This piece closes the foot of a basket's right-hand handle tube and guides it 229 mm up the rear wall. Datum: the centre of the tube's foot; x outward, y away from the wall, z up.

- Tube: 17 x 11 mm, bore 15 x 9, 5.3 mm holes in both wide walls at z = 12. A plug inside comes down to rest at z = 17.
- Wall: face at y = -5.8, 2.5 thick, with a 3 mm slit at x = 11. For entry the slit widens to 7.5 (x = 9.5 to 17) over 18 mm of height.
- Stop ribs over the slit: at z = -24 with the tube down; at z = 2.5 with it up, rising 11.5 degrees away from the wall.
- Catch: a window 5 x 9.5 mm at x = 0, z = -24, at both ends. Release at about 5 N up, 12 N down.

Loads: 84 N upward, 115 N toward or off the wall. No tools or fasteners; wet grit; 150,000 a year.

Acetal, injection moulded: it has to slide on PP, snap twice and carry a spring.

Upward, two stiff spigots, 17 mm high, fill the ends of the tube's bore and take the side load and the plug. Between them two prongs, 1.6 mm shorter so that the plug never touches them, snap their buttons into the tube's holes.

Toward the wall, a 2.7 mm web passes through the slit to a shoe, 16 long and 8.2 wide. That is 0.7 more than the entry opening, so its ramped edges snap through and it stays. The shoe's whole length shares the 115 N that pulls it off the wall. The web's ends meet the stop ribs, and its top has the upper one's slant.

The detent arm is 2.1 mm thick, with 20 mm to its wedge. The wedge enters 2.1 mm, because the play in shoe and tube gives way before the arm bends. It still ends inside the 2.5 mm wall, clear of the goods.

CAD program (FreeCAD, mm):

```python
"""Slider right. Under the tube's foot: two skids for the track, a shoe for the rail and a detent arm. Above: two stiff spigots, with two snap prongs between them."""

import FreeCAD as App
import Part
from FreeCAD import Vector
from math import cos, radians, tan

WALL, RIB, DRAFT, FINE_DRAFT, PLAY = 2.5, 2, 1, 0.6, 0.3
LEG_X = 82
LEG_LEAN = 10.5
TUBE_W = 17
TUBE_D = 11
TUBE_WALL = 1
SNUG = 0.15
ENTRY = 0.8
PRONG = 2.4
BUTTON_D = 4.8
BUTTON_H = 1
BUTTON_RAMP = 20
ARM_W = 10
ARM_L = 20
ARM_T = 2.1
SLIDER_TIP = 5
PIP_W, PIP_CREST, PIP_RAMP, PIP_CATCH = 3, 1.8, 18, 50  # the detent arm's wedge: about 5 N release it upward, 12 N downward
PIP_KNEE, PIP_SEAT = 0.8, 35  # the ramp starts steeper, where the arm is still little bent
SLIDER_BITE = 2.1
SLIDER_PLATE, SKID_L, SPIGOT_L, SPIGOT_T, SLIDER_PRONG_W, SLIDER_BUTTON = 4, 24, 17, 3.2, 6, 12
SHOE_L, SHOE_WING, SHOE_T, SHOE_OFFSET, SHOE_BARB, SHOE_RAMP = 16, 2, 1.2, 0.6, 0.35, 20
BORE_W, BORE_D = TUBE_W - 2 * TUBE_WALL, TUBE_D - 2 * TUBE_WALL
SLIDER_PIP = -SLIDER_PLATE - ARM_L
TRACK = -TUBE_D / 2 - PLAY  # the face that the tubes run along
RAIL_X = 93
RAIL_W = 3
KEYHOLE_W = 7.5
STOP_GAP, STOP_SLANT = 2.5, LEG_LEAN + DRAFT  # the upper stop, beyond the rail's round end
SIDES = (-1, 1)


def slope(angle):
    return tan(radians(angle))


def profile(points, x0, x1):
    """A prism along x, from its (y, z) outline."""
    outline = [Vector(x0, y, z) for y, z in points]
    return Part.Face(Part.makePolygon(outline + outline[:1])).extrude(Vector(x1 - x0, 0, 0))


def frustum(base, end, length):
    """A flat-sided solid between the outline base at z = 0 and the outline end at z = length."""
    near = [Vector(x, y, 0) for x, y in base]
    far = [Vector(x, y, length) for x, y in end]
    outlines = [near, far] + [[near[i - 1], near[i], far[i], far[i - 1]] for i in range(len(near))]
    faces = [Part.Face(Part.makePolygon(outline + outline[:1])) for outline in outlines]
    return Part.makeSolid(Part.makeShell(faces))


def block(x0, x1, y0, y1, length):
    """A drafted block that starts at z = 0 and narrows toward its far end."""
    i = abs(length) * slope(FINE_DRAFT)
    half = (y1 - y0) / 2
    wedge = Part.makeWedge(x0, 0, -half, i - half, x0 + i, x1, abs(length), half, half - i, x1 - i)
    # a wedge narrows along y: turn it upright
    wedge = wedge.rotated(Vector(0, 0, 0), Vector(1, 0, 0), 90 if length > 0 else -90)
    return wedge.translated(Vector(0, (y0 + y1) / 2, 0))


def button():
    """A snap button, rooted in a prong's face at z = 0 and ramped toward +y."""
    rise = BUTTON_D * slope(BUTTON_RAMP)
    ramp = profile(
        [(-BUTTON_D, -PRONG), (BUTTON_D, -PRONG), (BUTTON_D, BUTTON_H - rise), (-BUTTON_D, BUTTON_H + rise)],
        -BUTTON_D,
        BUTTON_D,
    )
    return Part.makeCylinder(BUTTON_D / 2, BUTTON_H + PRONG / 2, Vector(0, 0, -PRONG / 2)).common(ramp)


def pip(bite):
    """A detent's wedge: a seat and a shallow ramp above, steep below. The rim of its hole lies at y = 0."""
    seat, up, down, root = 1 / slope(PIP_SEAT), 1 / slope(PIP_RAMP), 1 / slope(PIP_CATCH), 0.7
    half = (PIP_KNEE * seat + (bite - PIP_KNEE) * up + PIP_CREST + bite * down) / 2
    return profile(
        [
            (-root, -half - root * down),
            (bite, bite * down - half),
            (bite, bite * down - half + PIP_CREST),
            (PIP_KNEE, half - PIP_KNEE * seat),
            (-root, half + root * seat),
        ],
        -PIP_W / 2,
        PIP_W / 2,
    )


w, d, rail, face = BORE_W / 2 - SNUG, BORE_D / 2 - SNUG, RAIL_X - LEG_X, TUBE_D / 2
left = -TUBE_W / 2
web0, web1 = rail - (RAIL_W - PLAY) / 2, rail + (RAIL_W - PLAY) / 2

# the web meets the stop ribs with both ends
stop = profile(
    [(TRACK, -1), (-TRACK, -1), (-TRACK, STOP_GAP - 2 * TRACK * slope(STOP_SLANT)), (TRACK, STOP_GAP)],
    0,
    2 * rail,
)
body = block(web0, web1, -face, face, SPIGOT_L).common(stop)

# the skids
wing = RAIL_W / 2 + SHOE_WING
body = body.multiFuse([
    block(web0, web1, -face, face, -SKID_L),
    block(rail - wing, rail + wing, -face, -face + WALL, -SKID_L),
    block(left, web1, face - WALL, face, -SKID_L),
    block(left, left + RIB, -face, face, -SKID_L),
]).removeSplitter()

# the shoe
shoe_w = KEYHOLE_W / 2 + SHOE_BARB
shoe_tip = shoe_w - SHOE_T * slope(SHOE_RAMP)
inset = SHOE_L * slope(FINE_DRAFT)
side = inset / cos(radians(SHOE_RAMP))  # the inset of the slanted sides, along x
end_w = shoe_w - inset * slope(SHOE_RAMP) - side
end_tip = shoe_tip + inset * slope(SHOE_RAMP) - side
shoe = frustum(  # wider than the keyhole: it snaps through and stays
    [(-shoe_tip, -SHOE_T), (shoe_tip, -SHOE_T), (shoe_w, 0), (-shoe_w, 0)],
    [(-end_tip, inset - SHOE_T), (end_tip, inset - SHOE_T), (end_w, -inset), (-end_w, -inset)],
    -SHOE_L,
).translated(Vector(rail + SHOE_OFFSET, TRACK - WALL - PLAY, 0))
body = body.multiFuse([
    block(web0, web1, -(face + WALL + 2 * PLAY + SHOE_T / 2), 0, -SHOE_L),
    shoe,
]).removeSplitter()

# the plate and the detent arm
body = body.multiFuse([
    block(left, rail, -face, face, -SLIDER_PLATE),
    block(-ARM_W / 2, ARM_W / 2, -face, -face + ARM_T, SLIDER_PIP - SLIDER_TIP),
    pip(SLIDER_BITE).rotated(Vector(0, 0, 0), Vector(0, 0, 1), 180).translated(Vector(0, TRACK, SLIDER_PIP)),
]).removeSplitter()

# the spigots
for s in SIDES:
    x = s * (w - SPIGOT_T / 2)
    spigot = block(x - SPIGOT_T / 2, x + SPIGOT_T / 2, -d, d, SPIGOT_L)
    rim = [
        e
        for e in spigot.Edges
        if e.CenterOfMass.z > SPIGOT_L - ENTRY and abs(e.CenterOfMass.x) > w - 0.75 * SPIGOT_T
    ]
    body = body.fuse(spigot.makeChamfer(ENTRY, rim))

# the snap prongs
for s in SIDES:
    y = s * (d - PRONG / 2)
    snap = button()
    snap.Placement = App.Placement(
        Vector(0, s * d, SLIDER_BUTTON),
        App.Rotation(Vector(-s, 0, 0), Vector(0, 0, 1), Vector(0, s, 0), "ZXY"),
    )
    body = body.multiFuse([
        block(-SLIDER_PRONG_W / 2, SLIDER_PRONG_W / 2, y - PRONG / 2, y + PRONG / 2, SPIGOT_L - 2 * ENTRY),
        snap,
    ])

result = body.removeSplitter()
Part.show(result)
```
